Between a drone's steel rotor shaft and its one-piece propeller sits a coupling that must turn the propeller without slip and let the user change it with a screwdriver. Heights count from the top face of the shaft's upper bush: the shaft's knurled tip, 1.8 mm thick, reaches from 0.3 to 8.8, and the propeller's hub begins at 5.3 and has a bore that narrows from 4.3 mm at its mouth to 4.05 at its end, at 17.2, with two flats 3.25 mm apart in its top 4 mm, under a floor 1.2 thick that takes a 1.4 × 5 mm thread-forming screw from above. The peak torque is 0.010 N m, the lift about 0.5 N and the speed 5,500 rpm; four go into each drone, which makes 400,000 a year.

Acetal takes a press fit and a formed thread, and moulding gives the flats for nothing.

The lower end is a collar 5 mm high, tapering to 4.9 mm across, which stands 0.2 mm above the bush. Above it the stem tapers to 3.9 mm at its top, so the propeller slides on easily, until its floor rests on the stem's top.

Two flats, 3.1 mm apart at the top, take the torque. Their opposite edges are 2.4 mm apart along the flat, so the peak of 10 N mm puts about 4 N on each. The screw then has to carry only the lift.

The bore for the shaft is 1.76 mm wide and 8.6 deep, and grips the knurl over nearly the whole tip. The screw's pilot goes 5 mm down from the top. Between the two holes 3.4 mm stays solid, so the screw cannot push on the shaft and loosen the press fit.

CAD program (FreeCAD, mm):

```python
"""Spindle. The top face of the shaft's upper bush is at z = 29.2."""

import math
import FreeCAD as App
import Part
from FreeCAD import Vector

RIB_DRAFT = 0.6
GAP = 0.1
LEAD_IN = 0.3
TIGHT = 0.04
PILOT_D = 1.1
PILOT_DEPTH = 5
SHAFT_TIP_D = 1.8
SHAFT_TOP = 38
SPINDLE_Z, SPINDLE_COLLAR_D, SPINDLE_D, SPINDLE_FLATS, FLATS_Z, SPINDLE_TOP = 29.4, 5, 3.9, 3.1, 41.5, 46.4
HUB_Z0 = 34.5


def lean(height):
    return abs(height) * math.tan(math.radians(RIB_DRAFT))


def post(d, root, tip):
    """A boss or a cored hole that is d across at its tip and widens toward its root."""
    radii = (d / 2 + lean(tip - root), d / 2)
    return Part.makeCone(*(radii if root < tip else radii[::-1]), abs(tip - root), Vector(0, 0, min(root, tip)))


def lead_in(d, mouth, inward, size=LEAD_IN):
    """The chamfer at the mouth of a bore that runs up (inward = 1) or down (-1)."""
    radii = (d / 2 + size, d / 2 - size)
    return Part.makeCone(*radii[::inward], 2 * size, Vector(0, 0, mouth + min(inward, 0) * 2 * size))


def pilot(mouth, inward, depth=PILOT_DEPTH, d=PILOT_D):
    hole = post(d - lean(depth), mouth, mouth + inward * depth)
    return hole.fuse(lead_in(d, mouth, inward, 0.2))


def spindle_stem():
    """The spindle's stem with its two driving flats."""
    stem = post(SPINDLE_D, HUB_Z0 - 2 * GAP, SPINDLE_TOP)
    for way in (1, -1):
        flat = way * SPINDLE_FLATS / 2
        points = [
            Vector(-3, flat, SPINDLE_TOP),
            Vector(-3, flat + way * 0.06, FLATS_Z + 0.6),
            Vector(-3, flat + way * 0.7, FLATS_Z),
            Vector(-3, flat + way * 0.7, SPINDLE_TOP),
        ]
        outline = Part.Face(Part.makePolygon(points + points[:1]))
        stem = stem.cut(outline.extrude(Vector(6, 0, 0)))
    return stem


spindle = post(SPINDLE_COLLAR_D - GAP, HUB_Z0 - GAP, SPINDLE_Z)
spindle = spindle.fuse(spindle_stem()).removeSplitter()
spindle = spindle.cut(Part.makeCylinder((SHAFT_TIP_D - TIGHT) / 2, SHAFT_TOP - SPINDLE_Z, Vector(0, 0, SPINDLE_Z)))
spindle = spindle.cut(lead_in(SHAFT_TIP_D, SPINDLE_Z, 1))
spindle = spindle.cut(pilot(SPINDLE_TOP, -1))

result = spindle.removeSplitter()
Part.show(result)
```
